Design the front closure of a tracked robot's hull. It keeps stones, stubble and mud away from the drives at 1 m/s, and must come off for service.

Datum: the front edge of the hull floor's underside, on the centre line.
- The hull is 452 mm wide outside. Its front edge rises 81 mm vertically, then slopes to a point 25 mm forward and 148 mm up, then rises vertically to 242 mm.
- The floor's front edge is sharp and must be shielded from below.
- M6 threads wait 27 mm up, at 69 and 207 mm to each side. Two more per side lie on the slope, 207 mm from centre, 18 mm above and below its middle along the slope.
- The upper vertical face will carry a welded stay for a hood.
- The datum is 178 mm above ground; keep 120 mm clear.
- 300 a year.

The hull's edge is a chain of straight lines, so one bent sheet can follow it. I use 3 mm S235, laser-cut, with three bends: 90 degrees at the bottom and two of about 20 degrees at the slope. Mild steel dents under a stone rather than cracking, and takes the hood's stay by welding.

The sheet is as wide as the hull, 452 mm, and so covers the edges of both walls. A lip turns back under the floor by 21 mm and shields its sharp front edge. The lip stands 3 mm below the floor, so that the bend's 3 mm inner radius doesn't foul that edge. Its underside is still 172 mm above the ground.

Eight 6.6 mm holes match the M6 threads. Four hold the bottom and four the slope, which leaves the upper face free for the stay.

The part in FreeCAD (millimetres):

```python
"""Belly guard, drawn where it sits on the robot: the front points to -y, z = 0 is the ground, and the brief's datum lies at (0, -761, 178)."""

import math
import FreeCAD as App
import Part
from FreeCAD import Vector

SIDES = (1, -1)
CLEAR = {6: 6.6}  # clearance holes
HULL_X = 226
HULL_Z = (178, 485)
HULL_T = 4
NOSE = ((-761, 259), (-786, 326), (-786, 420))
COVER_T, END_BAR, END_SCREW_X = 3, (46, 6), (-207, -69, 69, 207)
NOSE_TAB, NOSE_SCREWS = (30, 58), ((0, -18), (0, 18))


def outline(corners):
    """A face from corners (point, radius)."""
    path = []
    for k, (here, radius) in enumerate(corners):
        if radius:
            back = (corners[k - 1][0] - here).normalize()
            on = (corners[(k + 1) % len(corners)][0] - here).normalize()
            half = back.getAngle(on) / 2
            leg = radius / math.tan(half)
            middle = here + (back + on).normalize() * (radius / math.sin(half) - radius)
            path.append((here + back * leg, middle, here + on * leg))
        else:
            path.append((here,))
    edges = []
    for turn, following in zip(path, path[1:] + path[:1]):
        if len(turn) > 1:
            edges.append(Part.Arc(*turn).toShape())
        edges.append(Part.LineSegment(turn[-1], following[0]).toShape())
    return Part.Face(Part.Wire(edges))


def bent(path, t, radius, x):
    """The section, at x, of a sheet that lies t thick to the left of a path (y, z) with one inner radius."""
    points = [Vector(x, y, z) for y, z in path]
    lefts = [Vector(1, 0, 0).cross(b - a).normalize() for a, b in zip(points, points[1:])]
    near, far = [], []
    for k, p in enumerate(points):
        a, b = lefts[max(k - 1, 0)], lefts[min(k, len(lefts) - 1)]
        q = p + (a + b) * (t / (1 + a.dot(b)))
        turn = a.cross(b).x
        near.append((p, 0 if abs(turn) < 1e-9 else radius + t * (turn > 0)))
        far.append((q, 0 if abs(turn) < 1e-9 else radius + t * (turn < 0)))
    return outline(near + far[::-1])


def bore(d, point, way, deep=12.0):
    """A cylinder through a point along a direction, reaching deep to both sides."""
    return Part.makeCylinder(d / 2, 2 * deep, point - way * deep, way)


path = [(-740, HULL_Z[0] - 3), (NOSE[0][0], HULL_Z[0] - 3), *NOSE]
blank = bent(path, COVER_T, COVER_T, -HULL_X).extrude(Vector(2 * HULL_X, 0, 0))

# the tapped bar across the hull's front end
low = HULL_Z[0] + HULL_T + END_BAR[0] / 2
holes = [bore(CLEAR[6], Vector(x, NOSE[0][0], low), Vector(0, -1, 0)) for x in END_SCREW_X]

# the nose tabs, on the sloping part
(y0, z0), (y1, z1) = NOSE[:2]
way = Vector(0, z0 - z1, y1 - y0).normalize()
up = Vector(0, y1 - y0, z1 - z0).normalize()
for s in SIDES:
    tab = Vector(s * (HULL_X - HULL_T - NOSE_TAB[0] / 2), (y0 + y1) / 2, (z0 + z1) / 2)
    for u, v in NOSE_SCREWS:
        holes.append(bore(CLEAR[6], tab + Vector(u, 0, 0) + up * v, way))

result = blank.cut(holes)
Part.show(result)
```
